In an unmanned aircraft's centre wing, each tail boom hangs from blocks glued between two ribs. This is the inner rib; 200 a year.

Datum: leading edge, chord plane; x aft, z up.

- Skins' insides: 13.3/−9.7 at x 11.4, 26.5/−14.0 at 41, 39.4/−12.5 at 121, 37.2/−9.5 at 201, 25.1/−6.0 at 280, 22.9/−5.5 at 291. Leading strip ends at x 11.4, trailing strip starts at 382.
- Spar webs, 4 thick, from x 146 and 291. The front one is slotted from above to half height; the rear one's slots can go as deep as you ask.
- Spar caps, 12 × 2, flat under both skins, x 142 to 154.
- Carbon sleeves: 33 mm at x 125, z 16; 14 mm at x 270, z 11.
- A 5 mm cable at x 200 and a 3.5 mm one at x 78.

Load on this rib: 393 N down at x 322 and 348 N up at x 170, or reversed.

The rear load acts 31 mm behind the rear spar, so the rib is weakest where that spar crosses it. The moment there is 393 × 31 = 12.2 N m.

In 6 mm birch plywood, a usual half-height slot would leave 14 mm of wood and about 62 MPa. I cut the slot only 5 mm deep from below and ask the spar for the rest. Then 23 mm remains, and the stress is about 23 MPa. The front slot, close to its load, stays at half height.

The rib is laser-cut. The sleeve holes are 33.2 and 14.2 mm, with 0.1 mm all round for glue. Recesses at top and bottom clear the spar caps.

The only lightening hole is ahead of the front sleeve, outside the path between the loads and the spars; the thin cable passes through it. Behind it the web stays whole but for the sleeve holes and a 14 mm hole for the thick cable.

The part in FreeCAD (millimetres):

```python
"""Boom rib, lying flat: x aft from the leading edge, y up from the chord plane, z through its thickness."""

import math
import FreeCAD as App
import Part
from FreeCAD import Vector

BOND = 0.1      # glue line
SKIN = 1                                # birch aircraft plywood with its grain at 45 degrees to the span, for torsion
NOSE_LAND = 0.026
TRAIL_X = (-18, -7)                     # from the trailing edge: the wedge that joins both skins
ROOT_CHORD = 400
WING_THICK, WING_CAMBER = 0.13, 0.036   # of the chord
WEDGE = 0.7                             # aft of this share of the chord both faces are flat
WEB_X, REAR_X = 146, 291                       # front faces of the main and rear spars
CENTRE_WEB = 4
REAR_WEB = 4
HEAVY_RIB = 6
TUBE_X = 125
TUBE_Z = 16
SLEEVE_D = 33
PEG_X = 270
PEG_Z = 11
PEG_SLEEVE_D = 14
CAP_T = 2
CENTRE_CAP_W = 12
REAR_SLOT = 5
LEAD_X = 200


def foil(chord, thick, camber, u, side, out=0.0):
    """A point (x, z) of an aerofoil with a NACA four-digit nose, whose skin is SKIN thick: on the skin's inside, or out from it. u runs from 0 at the nose to 1 at the tail; side 1 is the upper face."""
    def on(v):
        f = v * v
        hump = lambda crest: 1 - (min(f, WEDGE) - crest) * (min(f, WEDGE) - crest + 2 * max(f - WEDGE, 0)) / ((WEDGE - crest) * (2 - WEDGE - crest))
        nose = 5 * (0.2969 * v - math.copysign(0.126 * f + 0.3516 * f ** 2 - 0.2843 * f ** 3 + 0.1036 * f ** 4, v))
        half = thick * (nose if f < 0.3 else hump(0.3) / 2)
        mean = camber * (1 - (f / 0.4 - 1) ** 2 if f < 0.4 else hump(0.4))
        return SKIN + (chord - SKIN) * f, (chord - SKIN) * (mean + side * half)
    (x, z), (xa, za), (xb, zb) = on(u), on(u - 1e-4), on(u + 1e-4)
    run = math.hypot(xb - xa, zb - za)
    return (x, side * out) if u >= 1 else (x - side * out * (zb - za) / run, z + side * out * (xb - xa) / run)


def foil_u(chord, x):
    return math.sqrt((x - SKIN) / (chord - SKIN))


def foil_edge(chord, thick, camber, side, out, first, last):
    """One face of the aerofoil as a spline in the XY plane."""
    points = [foil(chord, thick, camber, first + (last - first) * k / 16, side, out) for k in range(17)]
    curve = Part.BSplineCurve()
    curve.interpolate(Points=[Vector(x, z, 0) for x, z in points], Parameters=[float(k) for k in range(17)])
    return curve


def foil_wire(chord, thick, camber, out, first, last):
    """The closed aerofoil, cut square where it starts or ends short."""
    upper, lower = (foil_edge(chord, thick, camber, side, out, first, last) for side in (1, -1))
    return Part.Wire([upper.toShape(), Part.makeLine(upper.EndPoint, lower.EndPoint),
                      lower.toShape(), Part.makeLine(lower.StartPoint, upper.StartPoint)])


def centre_foil(y):
    """Leading edge, chord, thickness and camber of a panel at y."""
    return 0, ROOT_CHORD, WING_THICK, WING_CAMBER


def surface(panel, x, y, side, out=0.0):
    """A point on the inside of a panel's upper (1) or lower (-1) skin, or out from it."""
    lead, chord, thick, camber = panel(y)
    along, z = foil(chord, thick, camber, foil_u(chord, x - lead), side, out)
    return Vector(lead + along, y, z)


def middle(panel, x, y):
    """The height of a panel's middle, and half of the room between its skins."""
    top, bottom = (surface(panel, x, y, side).z for side in (1, -1))
    return (top + bottom) / 2, (top - bottom) / 2


def core_wire(panel, y, start, end, out=-BOND):
    """A panel's section at y from x = start to x = end."""
    lead, chord, thick, camber = panel(y)
    wire = foil_wire(chord, thick, camber, out, foil_u(chord, start - lead), foil_u(chord, end - lead))
    return wire.translated(Vector(lead, 0, 0))


def nose_end(panel, y):
    """The x of the leading strip's back."""
    lead, chord, *_ = panel(y)
    return lead + SKIN + (chord - SKIN) * NOSE_LAND


def patch(x, y):
    """A rectangle between two values of x and of y."""
    return Part.Face(Part.makePolygon([Vector(x[0], y[0], 0), Vector(x[1], y[0], 0), Vector(x[1], y[1], 0),
                                       Vector(x[0], y[1], 0), Vector(x[0], y[0], 0)]))


def disc(x, y, d):
    return Part.Face(Part.Wire([Part.makeCircle(d / 2, Vector(x, y, 0))]))


def teardrop(a, ra, b, rb):
    """Two circles and the belt round them."""
    a, b = Vector(a[0], a[1], 0), Vector(b[0], b[1], 0)
    along = (b - a).normalize()
    lean = (ra - rb) / (b - a).Length
    left, right = (along * lean + Vector(-along.y, along.x, 0) * (s * math.sqrt(1 - lean ** 2)) for s in (1, -1))
    return Part.Face(Part.Wire([Part.makeLine(a + right * ra, b + right * rb),
                                Part.Arc(b + right * rb, b + along * rb, b + left * rb).toShape(),
                                Part.makeLine(b + left * rb, a + left * ra),
                                Part.Arc(a + left * ra, a - along * ra, a + right * ra).toShape()]))


def flat(thickness, outline, openings):
    """A piece cut from sheet, lying on z = 0."""
    up = Vector(0, 0, thickness)
    return outline.extrude(up).cut([opening.extrude(up) for opening in openings])


CENTRE_CAP_X = (WEB_X + (CENTRE_WEB - CENTRE_CAP_W) / 2, WEB_X + (CENTRE_WEB + CENTRE_CAP_W) / 2)


def lightening(panel, y, x0, x1, margin=7):
    (z0, r0), (z1, r1) = middle(panel, x0, y), middle(panel, x1, y)
    return teardrop((x0, z0), round(r0 - margin), (x1, z1), round(r1 - margin))


def spar_slot(panel, y, x, thickness, top=None):
    """The rib's half of a cross joint: open below."""
    return patch((x - BOND, x + thickness + BOND), (-40, (middle(panel, x, y)[0] if top is None else top) + BOND))


def rib_face(panel, y):
    """From the leading strip to the trailing strip."""
    return Part.Face(core_wire(panel, y, nose_end(panel, y) + BOND, sum(panel(y)[:2]) + TRAIL_X[0] - 0.5))


def centre_cap_z(side):
    """The inner face of a centre spar cap, which lies flat under the skin."""
    return side * (min(side * surface(centre_foil, x, 0, side).z for x in CENTRE_CAP_X) - BOND - CAP_T)


def cap_rooms(span):
    return [patch(span, (centre_cap_z(side) - side * BOND, side * 60)) for side in (1, -1)]


REAR_SLOT_Z = surface(centre_foil, REAR_X, 0, -1).z + REAR_SLOT   # the heavy ribs keep most of their depth at the rear spar


def lead_way(x, d=12):
    return disc(x, middle(centre_foil, x, 0)[0], d)


openings = [lightening(centre_foil, 0, 32, 78), lead_way(LEAD_X, 14), disc(PEG_X, PEG_Z, PEG_SLEEVE_D + 2 * BOND)]

result = flat(HEAVY_RIB, rib_face(centre_foil, 0),
              [disc(TUBE_X, TUBE_Z, SLEEVE_D + 2 * BOND), *openings,
               *cap_rooms((CENTRE_CAP_X[0] - BOND, CENTRE_CAP_X[1] + BOND)),
               spar_slot(centre_foil, 0, WEB_X, CENTRE_WEB),
               spar_slot(centre_foil, 0, REAR_X, REAR_WEB, REAR_SLOT_Z)])
Part.show(result)
```
